Body of a robot vacuum's side brush: joins three bristle bundles to a rigid centre. Heights run from the floor of the hollow it turns in, toward the room's floor at 17.5 mm.

- Hollow: radius 13 mm at height 0, opening to 26 at 7.5.
- Rigid PP centre: shank 7.5 mm across from -4.8 to 1.5, with an open socket, 3.9 x 3.5 mm and up to 3.0, for the drive's barbed peg; flange 13 mm across from 1.5 to 2.9, with three 3 mm notches in its edge; then 7.4 mm across to 4.0, and 5.4 mm to its end at 5.5.
- Bundles: nylon, 3.8 x 1.2 mm at the root (1.3 measured upright), 120° apart. They start at radius 13, height 4.2, rise 22° and end at radius 65.
- 130 rpm; up to 0.12 N m when a bundle catches. It strikes chair legs and skirting all day.
- 200,000 a year.

A brush that keeps hitting furniture should give way, so everything outside the rigid centre is soft TPE. It is moulded straight over the centre and the three bundles, which saves gluing. A TPE that bonds to PP doesn't bond to nylon, and it may not reach the middle of a bundle, so the bristles' inner ends must be melted together before moulding, into a bead thicker than the bundle, which can't slip out through the sleeve.

The hub is a low dome 23 mm across, from 0.5 to 5.5 mm high. It clears the hollow's floor by 0.5 mm and its edge by 1.5 mm. The sleeves' ends come nearest, 0.4 mm from the hollow's wall. TPE fills the three notches in the flange, so torque passes through shape and doesn't rest on the bond alone.

Each bundle leaves through a sleeve 6 mm wide and 3.15 mm thick (3.4 measured upright), with about 1 mm of TPE round the bristles. The sleeve ends at radius 25, so it holds 12.9 mm of each bundle (12 measured level). A catch at its end pulls with 0.12 N m / 25 mm = 4.8 N, and the sleeve bends.

The sleeves follow the bundles' 22° rise, so the mould's parting climbs along each arm.

CAD program (build123d, mm):

```python
"""Brush hub. It turns about z; the floor of its hollow lies at z = 59.5, and z grows toward the room's floor."""

import math
from functools import cache
from build123d import *

ADD, CUT, CLIP = Mode.ADD, Mode.SUBTRACT, Mode.INTERSECT
DRAFT = 0.6
DISH_Z = 59.5
BRUSH_DOT_R, BRUSH_HUB_R, BRUSH_TOP, SLEEVE_R, BRUSH_R, BRUSH_RISE, BRUSH_ROOT_Z = 2.7, 11.5, 65, 25, 65, 22, 58.4
BRUSH_CASE_Z = 35
BRUSH_PEG = (3.8, 3.4)
PEG_BARB_W = 2.2
PEG_WINDOW_Z = (58.4, 59.85)


def rect(x0, x1, y0, y1, r=0):
    with BuildSketch() as sketch:
        with Locations(((x0 + x1) / 2, (y0 + y1) / 2)):
            Rectangle(abs(x1 - x0), abs(y1 - y0))
        if r:
            fillet(sketch.vertices(), r)
    return sketch.sketch


def discs(d, *centres):
    with BuildSketch() as sketch:
        with Locations(*(centres or [(0, 0)])):
            Circle(d / 2)
    return sketch.sketch


def poly(points, r=0):
    with BuildSketch() as sketch:
        Polygon(*points, align=None)
        if r:
            fillet(sketch.vertices(), r)
    return sketch.sketch


def prism(outline, z0, z1, angle=DRAFT):
    """An outline drawn out from z0, where it has its size, to z1; its sides lean in by the angle."""
    solids = []
    for face in outline.faces():
        solid = Solid.extrude(Pos(0, 0, z0) * face, (0, 0, z1 - z0))
        if angle:
            sides = [f for f in solid.faces() if abs(f.normal_at().Z) < 0.5]
            solid = solid.draft(sides, Plane((0, 0, z0), z_dir=(0, 0, z1 - z0)), angle)
        solids.append(solid)
    return Part(Compound(solids).wrapped)


def drafted(outline, z0, z1, mode=ADD, angle=DRAFT):
    """Adds, cuts or clips by a prism that narrows from z0 to z1."""
    add(prism(outline, z0, z1, angle), mode=mode)


def straight(outline, z0, z1, mode=ADD):
    """The same without draft, for low walls, pin holes and seats."""
    add(prism(outline, z0, z1, 0), mode=mode)


def revolved(points, arc=360, start=0):
    """A solid of revolution about z from its section (r, z); a third number rounds that corner."""
    with BuildPart() as solid:
        with BuildSketch(Plane.XZ.rotated((0, 0, start))) as section:
            Polygon(*(point[:2] for point in points), align=None)
            for r, z, radius in (point for point in points if len(point) == 3 and point[2]):
                fillet(section.vertices().sort_by_distance((r, z))[0], radius)
        revolve(axis=Axis.Z, revolution_arc=arc)
    return solid.part


def across(outline, x0, x1):
    """An outline in (y, z), drawn out along x."""
    return Plane.YZ * prism(outline, x0, x1, 0)


def lengthwise(outline, y0, y1):
    """An outline in (x, z), drawn out along y."""
    return Plane.XZ * prism(outline, -y0, -y1, 0)


def turns(*angles):
    return Locations(*(Rot(0, 0, a) for a in angles))


SLEEVE_END = 54.4 - BRUSH_CASE_Z
PEG_FROM, PEG_TO, CORE_FLANGE_Z = SLEEVE_END + BRUSH_CASE_Z + 0.3, 62.4, 61


def peg_outline(grow=0):
    x, y = (side / 2 + grow for side in BRUSH_PEG)
    return rect(-x, x, -y, y, 0.5)


def peg_windows(x0, x1):
    return across(rect(-PEG_BARB_W / 2 - 0.15, PEG_BARB_W / 2 + 0.15, *PEG_WINDOW_Z), x0, x1)


@cache
def make_brush_core():
    """The rigid centre of a side brush; its end shows as the dot."""
    with BuildPart() as core:
        add(revolved([(0, PEG_FROM), (3.7, PEG_FROM), (3.78, CORE_FLANGE_Z), (6.5, CORE_FLANGE_Z), (6.5, PEG_TO), (3.7, PEG_TO), (3.7, 63.5), (BRUSH_DOT_R, 63.5), (BRUSH_DOT_R, BRUSH_TOP), (0, BRUSH_TOP)]))
        with PolarLocations(6.5, 3, 60):  # keys for the soft hub
            straight(discs(3), 60, 63, CUT)
        drafted(peg_outline(0.05), PEG_FROM, PEG_TO + 0.1, CUT)
        drafted(peg_outline(0.4), PEG_FROM, PEG_FROM + 0.6, CUT, 35)  # lead-in for the barbs
        add(peg_windows(-5, 5), mode=CUT)
    return core.part


RISE = math.tan(math.radians(BRUSH_RISE))
TUFT_FROM, TUFT_T = 13, 1.3
ARMS = (0, 120, 240)


def along_arm(r0, r1, half):
    """The section of a side brush's arm, which rises toward the floor."""
    return poly([(r0, BRUSH_ROOT_Z + r0 * RISE - half), (r1, BRUSH_ROOT_Z + r1 * RISE - half), (r1, BRUSH_ROOT_Z + r1 * RISE + half), (r0, BRUSH_ROOT_Z + r0 * RISE + half)])


@cache
def make_bristle_tuft():
    root, spread, strands = 1.9, 4.2, 5
    edge = lambda k, half: -half + 2 * half * k / strands
    fan = []
    for k in range(strands):
        tip = BRUSH_R - 0.25 * abs(k - 2) - 0.6 * (k % 2)
        fan += [(tip, edge(k, spread) + 0.25), (tip, edge(k + 1, spread) - 0.25), (SLEEVE_R + 7, edge(k + 1, root + 0.4))]
    with BuildPart() as tuft:
        straight(poly([(TUFT_FROM, -root), (SLEEVE_R + 1, -root), *fan[:-1], (SLEEVE_R + 1, root), (TUFT_FROM, root)]), 55, 90)
        add(lengthwise(along_arm(TUFT_FROM - 1, BRUSH_R + 1, TUFT_T / 2), -6, 6), mode=CLIP)
    return tuft.part


@cache
def make_brush_hub():
    """The soft hub and its three sleeves, moulded over the core and the tufts."""
    with BuildPart() as hub:
        with BuildSketch(Plane.XZ):
            with BuildLine():
                Polyline((BRUSH_DOT_R, BRUSH_TOP), (0, BRUSH_TOP), (0, DISH_Z + 0.5), (BRUSH_HUB_R, DISH_Z + 0.5), (BRUSH_HUB_R, 62.2))
                ThreePointArc((BRUSH_HUB_R, 62.2), (7, 64.2), (BRUSH_DOT_R, BRUSH_TOP))
            make_face()
        revolve(axis=Axis.Z)
        with turns(*ARMS):
            add(lengthwise(along_arm(8.5, SLEEVE_R, 1.7), -3, 3))
            add(make_bristle_tuft(), mode=CUT)
        add(make_brush_core(), mode=CUT)
        straight(discs(7), PEG_FROM, 63, CUT)
    return hub.part


result = make_brush_hub()
```
